- Holds the rating plate of a vacuum pump where it can be read, clear of the cooling coil wound round the body.
- Rating plate: brass, 116 × 42 × 0.5 mm, glued to a flat face.
- Body: upright mild steel cylinder, 275 mm outside radius, 5 mm wall. There is vacuum behind it, so it may not be pierced.
- Coil: 12.7 mm copper tube on the body, reaching out to a radius of 287.8 mm. Here its turns are centred 112, 176 and 239 mm below the inlet face, sloping about 4 mm across the plate's width. The plate's middle is at 176 mm.
- The coil is already in place, but not yet soldered, when the bracket goes on.
- Load: its own weight, the plate's, and a hand's push. The body is water cooled.
- Yearly need: 60.

A flat plate has to sit over a round body with a water tube running behind it. I bridge that one turn with a shallow channel, laser cut and bent from 1.5 mm DC01 steel. It can be welded to the body, which needs no hole in the vacuum wall, and is painted with it.

The face is 124 × 52 mm. Bends of 3 mm outside radius leave 46 mm of flat height for the 42 mm plate. The face stands 17 mm off the body, so its back clears the tube by 290.5 − 287.8 = 2.7 mm.

The two legs run round the body, 26 mm above and below the middle. Each lands in a gap between turns, about 16 mm from the straddled tube at the nearest point. Their edges are cut to the body's 275 mm radius over 104 mm, so the weld has no gap to fill. Beyond that the corners are cut back.

The model, in build123d:

```python
"""Label bracket.

The origin is the middle of the outer face, 176 mm below the inlet face and 292 mm from the body's axis.
x runs across the plate's width, y along the body's axis, and z points away from the body.
"""

from itertools import pairwise
from math import copysign, sqrt
from build123d import *

R_OUT = 275
SHEET = 1.5
LABEL_W = 124
LABEL_H = 52
LABEL_R = 292
CUT = Mode.SUBTRACT


def section(points, t, r):
    """Bent or spun sheet: it lies to the right of the line through the points."""
    near = [Vector(p) for p in points]
    sides = [(b - a).normalized().cross(Vector(0, 0, 1)) for a, b in pairwise(near)]
    far = [p + (a + b) * t / (1 + a.dot(b)) for p, a, b in zip(near, sides[:1] + sides, sides + sides[-1:])]
    with BuildSketch() as s:
        Polygon(*far, *near[::-1], align=None)
        for p, q, (a, b) in zip(near[1:], far[1:], pairwise(sides)):
            fillet(s.vertices().sort_by_distance(p)[0], r)
            fillet(s.vertices().sort_by_distance(q)[0], r + copysign(t, a.cross(b).Z))
    return s.sketch


width = LABEL_W
height = LABEL_H
r = LABEL_R
t = SHEET
foot = LABEL_W - 20

deep = r - sqrt(R_OUT**2 - (foot / 2) ** 2)
with BuildPart() as p:
    with BuildSketch(Plane.YZ):
        add(section([(height / 2 - t, -deep), (height / 2 - t, -t), (t - height / 2, -t), (t - height / 2, -deep)], t, t))
    extrude(amount=width / 2, both=True)
    with BuildSketch(Plane.XZ):
        Polygon((width / 2, 0), (-width / 2, 0), (-width / 2, R_OUT - r), (-foot / 2, -deep), (foot / 2, -deep), (width / 2, R_OUT - r), align=None)
        with Locations((0, -r)):
            Circle(R_OUT, mode=CUT)
    extrude(amount=height, both=True, mode=Mode.INTERSECT)

result = p.part
```
